At each end of a steel shaft in a toy dog, a crank moves one foreleg: through a link it has to rock an 18.5 mm lever by about 22° in all, at 93 rpm, with up to 8.4 N in the link. Taking the shaft's shoulder as zero and outward as positive, the shaft's end is a 2.2 mm square 3.2 mm long, the gearbox wall is at -0.3 mm, and the link's eye, bored 4.8 mm, lies from 3.8 to 6.2 mm and mustn't come off; a rib on the link's inner side begins 9 mm from the eye's centre. The same part serves both ends, set a quarter turn apart, which makes 200,000 a year.

Rocking 18.5 mm by 11° each way takes 18.5 x sin 11° = 3.5 mm of throw. The arm is so short that it becomes one oval block, 6.6 mm wide and 3.6 mm thick, well clear of the link's rib.

A square socket lets one moulding sit at either end and holds the quarter turn, but doesn't choose it: the second crank goes on in four ways, and two of them put the pins in line or opposite. The fixture that presses the cranks on must therefore hold their pins a quarter turn apart. Nothing else holds the crank on, so the socket is 2.1 mm on a 2.2 mm shaft. That is a heavy press, but PA6 swells in room air and would loosen a light one. The socket's mouth is tapered to start it. The shaft's shoulder stops the crank 0.3 mm short of the gearbox.

The pin is 4.6 mm across in the 4.8 mm eye and 2.8 mm long for a 2.4 mm link, so the link stays free when a washer-head screw closes the end. The screw's pilot runs right through, with about 1.5 mm of plastic between it and the socket.

The part in build123d (millimetres):

```python
"""Crank. The shaft's squares hold the two a quarter turn apart, and its shoulders stop them clear of the gearbox.
z runs outward from the dog's middle plane, so the shaft's shoulder lies at z = 12.8, not at zero."""

import math
from build123d import *

DRAFT = 0.6
PILOT = 1.8
PRESS = 0.03
LEAD_IN = 0.3
CRANK_SQUARE = 2.2
CRANK_PRESS = 0.1  # only its fit keeps a crank on its shaft, and PA6 swells in room air
CRANK_R = 3.5
CRANK_OUT = 12.8
LINK_OUT = 16.6
LEVER_OUT = 19.2
CRANK_PIN = 4.6


def polar(at, reach, angle):
    return (at[0] + reach * math.cos(math.radians(angle)), at[1] + reach * math.sin(math.radians(angle)))


LEAN = math.tan(math.radians(DRAFT))
FLAT = Plane.XY


def post(plane, at, d, root, tip):
    """A round boss, or the steel of a round well: d across at its tip, and wider toward its root by the draft."""
    way = plane.z_dir * math.copysign(1, root - tip)
    return Solid.make_cone(d / 2, d / 2 + abs(root - tip) * LEAN, abs(root - tip), Plane(plane.from_local_coords((*at, tip)), z_dir=way))


def bore(plane, at, d, start, end):
    return Solid.make_cylinder(d / 2, abs(end - start), Plane(plane.from_local_coords((*at, min(start, end))), z_dir=plane.z_dir))


def lead_in(plane, at, d, mouth, end, size=LEAD_IN):
    """The chamfer at the mouth of a hole that runs toward end."""
    way = math.copysign(1, end - mouth)
    return Solid.make_cone(d / 2 + size + 0.1, d / 2 - 0.2, size + 0.3, Plane(plane.from_local_coords((*at, mouth - way * 0.1)), z_dir=plane.z_dir * way))


def pilot(plane, at, mouth, end, d=PILOT):
    """The cored hole in which a tapping screw cuts its thread."""
    return post(plane, at, d - 2 * abs(end - mouth) * LEAN, mouth, end).fuse(lead_in(plane, at, d, mouth, end))


def drafted(plane, face, root, tip, draft=DRAFT):
    """A rib, block or pocket with that outline at its root, which narrows toward its tip by the draft."""
    solid = Solid.extrude(Pos(0, 0, root) * face, (0, 0, tip - root))
    if draft:
        solid = solid.draft([side for side in solid.faces() if abs(side.normal_at().Z) < 0.5], Plane((0, 0, root), z_dir=(0, 0, tip - root)), draft)
    return plane.location * solid


def prism(plane, corners, root, tip, r=0.0, draft=DRAFT):
    face = Face(Wire.make_polygon(corners))
    return drafted(plane, face.fillet_2d(r, face.vertices()) if r else face, root, tip, draft)


def block(plane, x0, x1, y0, y1, root, tip, r=0.0, draft=DRAFT):
    return prism(plane, [(x0, y0), (x1, y0), (x1, y1), (x0, y1)], root, tip, r, draft)


def square_socket(side, mouth, end, press=PRESS):
    """A press fit for a shaft's square end."""
    half = (side - press) / 2
    return block(FLAT, -half, half, -half, half, mouth, end, draft=0).fuse(block(FLAT, -half - 0.15, half + 0.15, -half - 0.15, half + 0.15, mouth, mouth + 0.4, draft=25))


def arm(length, hub_d, eye_d, start, end):
    with BuildPart() as web:
        with BuildSketch(FLAT.offset(start)):
            Circle(hub_d / 2)
            with Locations((length, 0)):
                Circle(eye_d / 2)
            flare = 90 - math.degrees(math.asin((hub_d - eye_d) / 2 / length))
            Polygon(polar((0, 0), hub_d / 2, -flare), polar((length, 0), eye_d / 2, -flare), polar((length, 0), eye_d / 2, flare), polar((0, 0), hub_d / 2, flare), align=None)
        extrude(amount=end - start)
    return web.part


with BuildPart() as crank:
    add([arm(CRANK_R, 6.6, 6.4, CRANK_OUT, LINK_OUT - 0.2), bore(FLAT, (CRANK_R, 0), CRANK_PIN, LINK_OUT - 0.2, LEVER_OUT)])
    add([square_socket(CRANK_SQUARE, CRANK_OUT, LINK_OUT - 0.2, CRANK_PRESS), pilot(FLAT, (CRANK_R, 0), LEVER_OUT, CRANK_OUT - 0.1)], mode=Mode.SUBTRACT)

result = crank.part
```
